Twenty hand-worn motion readers a year each need one arm that swings on a sensor behind the knuckles, reaches round the hand's side and holds a second sensor at the thumb's root. From the first sensor's face centre, with x along its 6 × 7 mm shaft toward the wrist, y toward the little finger and z up, a washer ends at x 1.3 and posts up to x 3.4 stop a 3.2 mm tab, 45 degrees below y, at -40 and 30 degrees. The second shaft, of equal size, points along (0.05, -0.95, 0.31) through (11.2, -41, -20.6), its 12.3 × 9.8 × 6.1 mm sensor, 6.95 mm deep over its folded legs, facing outward 8.3 mm short of that point; on it turns a 9.2 mm boss, 1.1 to 5.3 mm off the sensor's face, whose 4.6 mm neck swings 30 degrees each way of (-0.91, -0.17, -0.37); four 0.8 mm wires and a 2.4 mm tie need guiding, and sensors drag 8 mN m.

The two shafts are askew and a hand lies between them, so the arm is cranked. One PLA print, laid on its side with layers along the arm, saves a joint.

The hub is 10 mm across and 5.65 mm long, all that the shaft offers beyond the washer. It is reamed 6 mm and cross-pinned. Its outer end stays open so that the wires can swing round it, and a 3.2 mm tab meets the posts.

The arm is 4.8 × 5.5 mm and thickens to 5.8 × 6.8 mm toward the knee. It ends in a block of 13.4 × 15.5 × 12.5 mm. A window right through the block takes the boss, and its flanks stop the neck at 30 degrees. The sensor enters from the block's inner face and stops on two ledges. A blind 6.3 mm bore in the outer wall steadies the shaft's end under 1 mm of skin.

Eyes of 2.4 and 3.2 mm guide the wires and the tie.

The model, in build123d:

```python
"""Thumb arm."""

import math
from build123d import *

POT_NOSE, POT_HEEL, POT_W, POT_T, POT_SHEET = 6.5, 5.5, 9.8, 5.8, 0.3
COLLAR_H = 0.8
SHORT_SHAFT_L = 7
POCKET_PLAY = 0.2
HUB_BORE, LEAD_IN = 6, 0.3
CROSS_HOLE = 1.5
CROSS_Z = 3.4
CROSS_PAST = 1.5
ARM_CLOCK = -10
WASHER_T = 0.5
THRUST_PLAY = 0.05
HUB_FOOT = COLLAR_H + WASHER_T + THRUST_PLAY
PRINTED_CHEEK_BORE = 6.3
SWING_AT, SWING_YAW, SWING_ROLL = (19.5, -3.5, 0.5), 18, 20
EDGE = 0.9
BAR_EDGE = 1.2
HUB_D = 9.2
RUN_PLAY = 0.3
BLOCK_AT, BLOCK_TURN = (11.2, -41, -20.6), (72, 3, 24)  # the middle of the outer face, from the swing sensor
BLOCK_L, BLOCK_LOW, BLOCK_HIGH, BLOCK_D = 13.4, -8, 7.5, 12.5
BLOCK_SENSOR_Z, BLOCK_WALL, SKIN = -8.3, 2.7, 1
ARM_HUB_D, ARM_HUB_L, ARM_W = 10, SHORT_SHAFT_L - HUB_FOOT, 4.8
STOP_TAB_W, STOP_TAB_R, STOP_TAB_L, STOP_TAB_ANGLE = 3.2, 7.8, 3, 115  # under the hub, measured from the sensor's heel
ARM_ROWS = [(4.4, 0, 0, -10, ARM_W, 5.5), (4.9, -19, 3.2, -5, ARM_W, 5.5), (5.4, -24, 3, 22, 5.8, 6.4), (6.6, -29.5, -1.5, 52, 5.8, 6.8)]
ARM_FOOT_W, ARM_KNEE_Y, ARM_KNEE_D = 4, 16, 7
TIE_EYE_AT, TIE_EYE_D, TIE_EYE_BORE = (9.4, -12), 6.4, 3.2  # the tie passes through the arm's foot
ARM_EYE_AT, ARM_EYE_D, ARM_EYE_BORE, ARM_EYE_L = (5.2, -17, -1.5), 5.2, 2.4, 3  # holds the wires under the arm
THUMB_TOP = 5.3
THUMB_NECK_W = 4.6
THUMB_SPREAD_RANGE = (-30, 30)
MIN, MID, MAX = Align.MIN, Align.CENTER, Align.MAX
UP, DOWN = (MID, MID, MIN), (MID, MID, MAX)
SWING = Pos(SWING_AT) * Rot(0, 0, SWING_YAW)  # x along the shaft
SWING_SENSOR = SWING * Rot(SWING_ROLL, 0, 0) * Location(Plane((0, 0, 0), x_dir=(0, -1, 0), z_dir=(1, 0, 0)))
BLOCK = Pos(BLOCK_AT) * Rot(*BLOCK_TURN)
ARM_HUB = (SWING * BLOCK).inverse() * SWING_SENSOR * Pos(0, 0, HUB_FOOT)
ARM_EYE = Pos(ARM_EYE_AT) * Rot(90, 0, 0)
BLOCK_SENSOR = Pos(0, 0, BLOCK_SENSOR_Z) * Rot(0, 0, 90)
ARM_SHAFT = ARM_HUB * Pos(0, 0, -HUB_FOOT) * Rot(0, 0, ARM_CLOCK)
CROSS_PIN = Pos(0, -CROSS_PAST, CROSS_Z) * Rot(-90, 0, 0)


def polar(radius, angle):
    return Vector(radius * math.cos(math.radians(angle)), radius * math.sin(math.radians(angle)))


def swept(radius, width, first, last):
    """The room that a bar of this width takes as it turns from one direction to the other; its flanks are the stops."""
    start, end = polar(width / 2, first - 90), polar(width / 2, last + 90)
    rim = [polar(2 * radius, first + (last - first) * k / 4) for k in (1, 2, 3)]
    with BuildSketch() as room:
        Polygon(start, start + polar(2 * radius, first), *rim, end + polar(2 * radius, last), end, align=None)
        Circle(radius, mode=Mode.INTERSECT)
    return room.sketch


def pocket():
    """Outline of a sensor's seat."""
    with BuildSketch() as seat:
        with Locations((-POT_NOSE - POT_SHEET - POCKET_PLAY, 0)):
            Rectangle(POT_NOSE + POT_SHEET + POT_HEEL + 2 * POCKET_PLAY, POT_W + 2 * POCKET_PLAY, align=(MIN, MID))
    return seat.sketch


def hub_bore(place, length, shaft):
    """A hub's bore along z of the place, with its lead-in, and the cross hole through one wall."""
    with BuildPart() as plug:
        with Locations(place):
            Cylinder(HUB_BORE / 2, length, align=UP)
            Cone(HUB_BORE / 2 + LEAD_IN, HUB_BORE / 2, LEAD_IN, align=UP)
        with Locations(shaft * CROSS_PIN * Pos(0, 0, CROSS_PAST)):
            Cylinder(CROSS_HOLE / 2, HUB_BORE, align=UP)
    return plug.part


swing = BLOCK.inverse()  # the piece's origin is the middle of the block's outer face
with BuildPart() as arm:
    with Locations((0, BLOCK_LOW, 0)):
        Box(BLOCK_L, BLOCK_HIGH - BLOCK_LOW, BLOCK_D, align=(MID, MIN, MAX))
    # the arm's foot carries on from the block's rear wall
    with BuildSketch(Plane.YZ.offset(BLOCK_L / 2)):
        Polygon((BLOCK_HIGH, 0), (BLOCK_HIGH, -BLOCK_D), (ARM_KNEE_Y + 3, -ARM_KNEE_D), (ARM_KNEE_Y + 3, 0), align=None)
    extrude(amount=-ARM_FOOT_W)
    fillet(arm.edges().filter_by(lambda e: e.center().Z > -BLOCK_D + 0.1), EDGE)
    # cranked arm with a thickened knee
    for x, y, z, lean, width, depth in ARM_ROWS:
        with BuildSketch(Plane(swing * Pos(x, y, z) * Rot(90 + lean, 0, 0))):
            RectangleRounded(width, depth, BAR_EDGE)
    with BuildSketch(Plane(Pos((BLOCK_L - ARM_FOOT_W) / 2, ARM_KNEE_Y, -ARM_KNEE_D / 2 - 0.2) * Rot(90, 0, 0))):
        RectangleRounded(ARM_FOOT_W + 0.8, ARM_KNEE_D - 0.2, BAR_EDGE)
    loft(ruled=True)
    # hub with its stop tab; it overhangs on the sensor's shaft, and its wrist side is open for the wires
    with BuildSketch(Plane(ARM_HUB)):
        Circle(ARM_HUB_D / 2)
    extrude(amount=ARM_HUB_L)
    with Locations(ARM_HUB * Rot(0, 0, STOP_TAB_ANGLE)):
        Box(STOP_TAB_R, STOP_TAB_W, STOP_TAB_L, align=(MIN, MID, MIN))
    add(hub_bore(ARM_HUB, ARM_HUB_L, ARM_SHAFT), mode=Mode.SUBTRACT)
    # eyes for the wires and for the tie
    tie_eye = Pos((BLOCK_L - ARM_FOOT_W) / 2, *TIE_EYE_AT) * Rot(0, 90, 0)
    for place, outer, inner, length in ((swing * ARM_EYE, ARM_EYE_D, ARM_EYE_BORE, ARM_EYE_L), (tie_eye, TIE_EYE_D, TIE_EYE_BORE, ARM_FOOT_W)):
        with Locations(place):
            Cylinder(outer / 2, length)
            Cylinder(inner / 2, length, mode=Mode.SUBTRACT)
    # a window right through for the boss, whose neck stops on its flanks
    with BuildSketch(Plane.XY.offset(-BLOCK_WALL)) as window:
        Rectangle(BLOCK_L, HUB_D + 2 * RUN_PLAY)
        add(swept(BLOCK_L, THUMB_NECK_W, 180 + THUMB_SPREAD_RANGE[0], 180 + THUMB_SPREAD_RANGE[1]))
    extrude(amount=BLOCK_SENSOR_Z + BLOCK_WALL, mode=Mode.SUBTRACT)
    # the second sensor's body stops on a ledge at each end, and its frame lies between them
    extrude(BLOCK_SENSOR * Pos(0, 0, -POT_SHEET) * pocket(), amount=POT_T, dir=(0, 0, -1), mode=Mode.SUBTRACT)
    with BuildSketch(Plane.XY.offset(BLOCK_SENSOR_Z)):
        add(window.sketch_local)
        Rectangle(POT_W + 2 * POCKET_PLAY, BLOCK_L, mode=Mode.INTERSECT)
    extrude(amount=-POT_SHEET, mode=Mode.SUBTRACT)
    # in the outer wall, a thrust ring for the boss and the bearing of the shaft
    with Locations(BLOCK_SENSOR * Pos(0, 0, THUMB_TOP + THRUST_PLAY)):
        Cylinder(HUB_D / 2, RUN_PLAY, align=UP)
    with Locations((0, 0, -SKIN)):
        Cylinder(PRINTED_CHEEK_BORE / 2, BLOCK_WALL, align=DOWN, mode=Mode.SUBTRACT)

result = arm.part
```
